A totally enclosed motor needs a cover over its cooling fan. Take the motor axis and the rear end of the frame's fins as datum, rearward positive.

The fins are 128.8 mm across. Behind them the end shield is 116 mm across, with four lugs that reach a diameter of 128.8 mm between +0.5 and +12. Three lugs have M4 threads at +7, at −70°, 0° and 70°. The fan is 100 mm across and turns at 1,400 rpm, either way, from +21 to +42. It draws air from behind and must send it forward along the fins.

The rear end sits in a 150 mm guard hole on the same axis, and may reach back to +80. No finger may get to the fan. Expect dust, splashes and the odd knock. Quantity: 6,000 a year.

A thin round shell that takes knocks suits 0.8 mm DC01 steel, deep-drawn and then pierced; the yearly number carries the tools. Bare, it would rust in the splashes, so it is painted after piercing.

The band has a 129 mm bore, so it slips over the lugs with 0.1 mm a side and starts level with the fins. Air leaves through the ring between band and shield and runs straight on between the fins. Behind the band the shell steps in to 116 mm and ends at +53, with a 20 mm corner radius. That leaves 7 mm beside the fan and 10 mm behind it.

The flat end has 61 square holes of 6 mm at 7.6 mm pitch. A finger cannot enter, yet they open about 2,140 mm², close to the 2,270 mm² left between band and shield after the lugs. Three 4.5 mm holes take the screws.

The model, in CadQuery:

```python
"""Fan cover, built round the motor axis: z runs rearward, and the rear end of the fins, the brief's datum, lies at z = 277."""

import math
import cadquery as cq

CLEAR = {4: 4.5, 5: 5.5, 6: 6.6, 10: 11}


def polar(radius, angle):
    return radius * math.cos(math.radians(angle)), radius * math.sin(math.radians(angle))


FIN_END = 277
COVER_SCREW_Z = 284
COVER_SCREW_ANGLES = [-70, 0, 70]
COVER_BORE, COVER_T, COVER_STEP_Z = 129, 0.8, 297
DOME_D, DOME_R, COVER_END = 116, 20, 330
COVER_BEND = 2 * COVER_T  # the step's corners are round
GRILLE_D, GRILLE_PITCH, GRILLE_HOLE, GRILLE_CORNER = 74, 7.6, 6, 1  # too fine for a fingertip to reach the fan
GRILLE = [(i * GRILLE_PITCH, j * GRILLE_PITCH) for i in range(-4, 5) for j in range(-4, 5)
          if math.hypot(abs(i) * GRILLE_PITCH + GRILLE_HOLE / 2, abs(j) * GRILLE_PITCH + GRILLE_HOLE / 2) < GRILLE_D / 2 + GRILLE_CORNER]


def outline(points):
    """A closed sketch through the points; a third number rounds that corner."""
    sketch = cq.Sketch().polygon([p[:2] for p in points + points[:1]])
    for p in points:
        if len(p) > 2:
            sketch.reset().vertices(cq.selectors.NearestToPointSelector((p[0], p[1], 0))).fillet(p[2])
    return sketch.reset()


def radial(angle, radius, z):
    """A plane on a cylinder about the motor axis, with its z pointing outward."""
    return cq.Plane(origin=(*polar(radius, angle), z), xDir=(0, 0, 1), normal=(*polar(1, angle), 0))


def cover_skin(t):
    """The cover's inside (t = 0) or outside (t = COVER_T), from the rim to the middle of the flat end."""
    band, dome, step = COVER_BORE / 2 + t, DOME_D / 2 - COVER_T + t, COVER_STEP_Z - COVER_T + t
    return [(band, FIN_END), (band, step, COVER_BEND + t), (dome, step, COVER_BEND + COVER_T - t), (dome, COVER_END - COVER_T + t, DOME_R - COVER_T + t), (0, COVER_END - COVER_T + t)]


cover = (
    cq.Workplane("XZ")
    .placeSketch(outline(cover_skin(COVER_T) + cover_skin(0)[::-1]))
    .revolve(360, (0, 0, 0), (0, 1, 0))
)

grille = (
    cq.Workplane("XY", origin=(0, 0, COVER_END))
    .pushPoints(GRILLE)
    .rect(GRILLE_HOLE, GRILLE_HOLE)
    .extrude(-2 * COVER_T)
    .edges("|Z")
    .fillet(GRILLE_CORNER)
)
cover = cover.cut(grille)

for a in COVER_SCREW_ANGLES:
    screw_hole = cq.Workplane(radial(a, COVER_BORE / 2, COVER_SCREW_Z)).circle(CLEAR[4] / 2).extrude(2, both=True)
    cover = cover.cut(screw_hole)

result = cover
```
